- Removable bottom of a pressurised adhesive pot, opened by hand to change a plastic liner.
- Datum: the pot's lower end face; heights run upward.
- Pot: male thread M64 x 1.5 from 1 to 13 mm. An O-ring, 61 x 2 mm, sits in a groove of 61.5 mm diameter from 13 to 16 mm. From there to 20 mm the pot is 64.6 mm across. A 66 mm shoulder begins at 20 mm. The end face is flat between 58.6 and 62 mm diameter.
- Liner: 55 mm in diameter, 66 mm tall; it must stand centred and come out with the cup.
- A deck lies 93 mm below the datum.
- Pressure up to 4 bar. Someone may forget to vent it before unscrewing; its air feed, a 6 mm tube, then stays open.
- 300 a year.

At 4 bar the cup is pushed off with 0.4 MPa x 3,290 mm² = 1,300 N. It is turned from 6061 bar with 8 mm of M64 thread, about five turns, and a 5 mm floor.

Above the thread a plain 64.7 mm bore squeezes the O-ring from 2 to 1.6 mm. The mouth opens to 66.2 mm, so the ring rides in without being cut. This order also helps if the pot is still under pressure: after roughly 4.5 mm of unscrewing the ring stands free in the flare and air escapes, while over 6 mm of thread still holds. But a plain thread would leak only along its own play, a few tenths of a square millimetre, and the open feed would make that up: the cup could still fly off under nearly full pressure. So four slots run across the thread, 10 mm wide and cut out to 64.5 mm, which keeps the cutter off the ring's bore. Past the pot's thread they pass 4 x 10 x 0.25 = 10 mm², or about 7 mm² once a 4 mm cutter has rounded their corners. They take a fifth of the thread, and 1,300 N hardly loads the rest.

The feed tube's 4 mm bore, 12.6 mm², would outrun even the slots. The designer of the pot's air feed is therefore asked for a 1 mm orifice ahead of the valve that vents the pot. The slots then pass some nine times the orifice's 0.8 mm², and the pot empties while the thread still holds.

A ledge inside stops on the pot's end face, so the cup always closes to the same place. Below it a 55.4 mm seat centres the liner. Floor and liner together stand 71 mm high, which lets them drop clear of the pot above the deck. The outside is 70 mm across, leaving 2.65 mm of wall at the seal.

The model, in CadQuery:

```python
"""Pot cup. The origin is under its floor; the pot's lower end face lies at z = 12."""

import cadquery as cq

POT_THREAD = 64
POT_SHOULDER = 20
LINER_D = 55
CUP_D, CUP_H, CUP_FLOOR, CUP_THREAD, CUP_MOUTH = 70, 32, 5, (16, 24), 64.7
CUP_SLOT_W, CUP_SLOT_D = 10, 64.5  # the slots stay clear of the O-ring's bore
CUP_LEDGE = CUP_H - POT_SHOULDER
LINER_SEAT = LINER_D + 0.4
CUP_OUTSIDE = [(CUP_D - 2, 0), (CUP_D, 1), (CUP_D, CUP_H - 0.7), (CUP_D - 1.4, CUP_H)]
CUP_INSIDE = [(CUP_MOUTH + 1.5, CUP_H), (CUP_MOUTH, CUP_H - 2.2), (CUP_MOUTH, CUP_THREAD[1]), (POT_THREAD, CUP_THREAD[1]), (POT_THREAD, CUP_THREAD[0]),
              (POT_THREAD + 0.4, CUP_THREAD[0]), (POT_THREAD + 0.4, CUP_LEDGE), (LINER_SEAT + 2, CUP_LEDGE), (LINER_SEAT, CUP_LEDGE - 2), (LINER_SEAT, CUP_FLOOR)]


def half_section(contour):
    """The closed outline between the z axis and a contour of (diameter, z) points."""
    points = [(d / 2, z) for d, z in contour]
    return cq.Workplane("XZ").polyline([(0, points[0][1]), *points, (0, points[-1][1])]).close()


outside = half_section(CUP_OUTSIDE).revolve(360, (0, 0, 0), (0, 1, 0))
inside = half_section(CUP_INSIDE).revolve(360, (0, 0, 0), (0, 1, 0))

# Four slots across the thread let the air out while the thread still holds
slot_plane = cq.Workplane("XY", origin=(0, 0, CUP_THREAD[0]))
slot_h = CUP_THREAD[1] - CUP_THREAD[0]
slots = (
    slot_plane.rect(CUP_D, CUP_SLOT_W).extrude(slot_h)
    .union(slot_plane.rect(CUP_SLOT_W, CUP_D).extrude(slot_h))
    .intersect(slot_plane.circle(CUP_SLOT_D / 2).extrude(slot_h))
)

result = outside.cut(inside).cut(slots)
```
